Closes the far end of a linear stage and supports the screw's tail. Datum: screw axis and rail end face; sides as seen from the motor.

- Bearing: 15 mm outside, 5 wide, starting 1 mm behind the rail face; must slide endways. The screw ends 8 mm behind that face.
- Rail: M4 x 14 screws, 9 mm of thread, at ±25, 7 and 17.5 below the axis; 3 mm dowels at ±26, 12.25 below. The plate must shift 0.1 mm any way until the screw has centred it.
- Two 8 mm buffer cords at ±23.5, 12 above, pressed in; an overrun puts some 1,300 N on the pair at its peak
- Cover: rests 21 above; M3 at ±12, 4.3 behind the rail face
- Cable plug: M3 at ±17, 16 below
- Grease nozzle, 6 mm across, passes 15 right, 2.8 above
- Machine bed 23 below; 1,500 a year

With no screw thrust to hold, a plain plate is enough: 59 x 43 x 8 mm, milled from 6061 bar in three set-ups and anodised.

The 15 mm bore runs right through, so the bearing is fitted from outside. It is drawn at the bearing's own size; for the bearing to slide, the bore must be made to H7, 15.000 to 15.018 mm, measured after anodising, which narrows it. The sides are thinned to 6 mm, where an M4 x 14 screw gets 8 mm of thread in the rail. Dowel holes of 3.3 mm let the plate shift 0.15 mm while the screw centres it.

Buffer seats are 7.5 mm wide and 4 mm deep, which grips the 8 mm cord. In an overrun, 1,300 N acts 19 mm above the upper rail screws; over the section there, that is about 55 MPa. The grease hole is 9 mm, for a 6 mm nozzle. The rail screws lie 4.5 mm from the edge and leave 2.25 mm of wall, which I accept because the rail fixes their place.

The part in CadQuery (millimetres):

```python
"""End plate. It meets the rail at z = 0"""

import cadquery as cq

LEAD_IN = 0.5
EDGE = 0.3
PITCH = {2.5: 0.45, 3: 0.5, 4: 0.7, 5: 0.8}
CLEAR = {2.5: 2.9, 3: 3.4, 4: 4.5, 5: 5.5}
TAP_RUN_OUT = 2  # pitches of drilled hole under a blind thread
END_SCREW_X = 25
END_SCREW_YS = (-17.5, -7)
END_SCREWS = [(side * END_SCREW_X, y) for side in (-1, 1) for y in END_SCREW_YS]
DOWEL_X = 26
DOWELS = [(side * DOWEL_X, sum(END_SCREW_YS) / 2) for side in (-1, 1)]
DOWEL_SLIP = 3.3
END_FLANGE_T = 6
GREASE_PORT = (-15, 2.8)
BODY_W, BODY_TOP, BODY_BOTTOM, BODY_CHAMFER = 59, 21, -22, 0.8
RECESS_X = 21
END_PLATE_T, GREASE_HOLE_D = 8, 9  # the hole takes a grease gun's pointed nozzle, 6 across
SUPPORT_OD = 15
BUFFER_SEAT = 4
BUFFER_SEAT_D = 7.5
BUFFERS = [(-23.5, 12), (23.5, 12)]
COVER_SCREW_X, COVER_SCREW_IN, COVER_THREAD = 12, 3.7, 6
PLUG_Y = -16
PLUG_SCREW_X = 17
PLUG_SCREWS = [(-PLUG_SCREW_X, PLUG_Y), (PLUG_SCREW_X, PLUG_Y)]


def blind_thread(body, points, d, depth):
    """A tapped hole and the run-out that is drilled under it."""
    return body.pushPoints(points).cboreHole(d - PITCH[d], d, depth, depth + TAP_RUN_OUT * PITCH[d])


recesses = (
    cq.Workplane("XY", origin=(0, 0, -END_FLANGE_T))
    .pushPoints([(-BODY_W / 2, 0), (BODY_W / 2, 0)])
    .rect(BODY_W - 2 * RECESS_X, BODY_W)
    .extrude(-END_PLATE_T)
)

plate = (
    cq.Workplane("XY", origin=(0, BODY_BOTTOM, -END_PLATE_T))
    .box(BODY_W, BODY_TOP - BODY_BOTTOM, END_PLATE_T, centered=(True, False, False))
    .edges("|Z")
    .chamfer(BODY_CHAMFER)
    .cut(recesses)
)

# buffer seats, with a chamfer at the mouth
plate = plate.faces(">Z").workplane(origin=(0, 0, 0)).pushPoints(BUFFERS).hole(BUFFER_SEAT_D, BUFFER_SEAT)
plate = plate.faces(">Z").edges("%CIRCLE").chamfer(LEAD_IN)

# support bore, led in from the back
plate = plate.faces(">Z").workplane(origin=(0, 0, 0)).hole(SUPPORT_OD)
plate = plate.faces("<Z").edges("%CIRCLE").chamfer(LEAD_IN)

plate = (
    plate.faces(">Z")
    .workplane(origin=(0, 0, 0))
    .pushPoints(PLUG_SCREWS)
    .hole(3)
    .pushPoints([(-GREASE_PORT[0], GREASE_PORT[1])])
    .hole(GREASE_HOLE_D)
    .pushPoints(END_SCREWS)
    .hole(CLEAR[4])
    .pushPoints(DOWELS)
    .cskHole(DOWEL_SLIP, DOWEL_SLIP + 2 * EDGE, 90)
)

# cover screws, in the top
plate = blind_thread(
    plate.faces(">Y").workplane(origin=(0, BODY_TOP, 0)),
    [(side * COVER_SCREW_X, COVER_SCREW_IN - END_PLATE_T) for side in (-1, 1)],
    3,
    COVER_THREAD,
)

result = plate
```
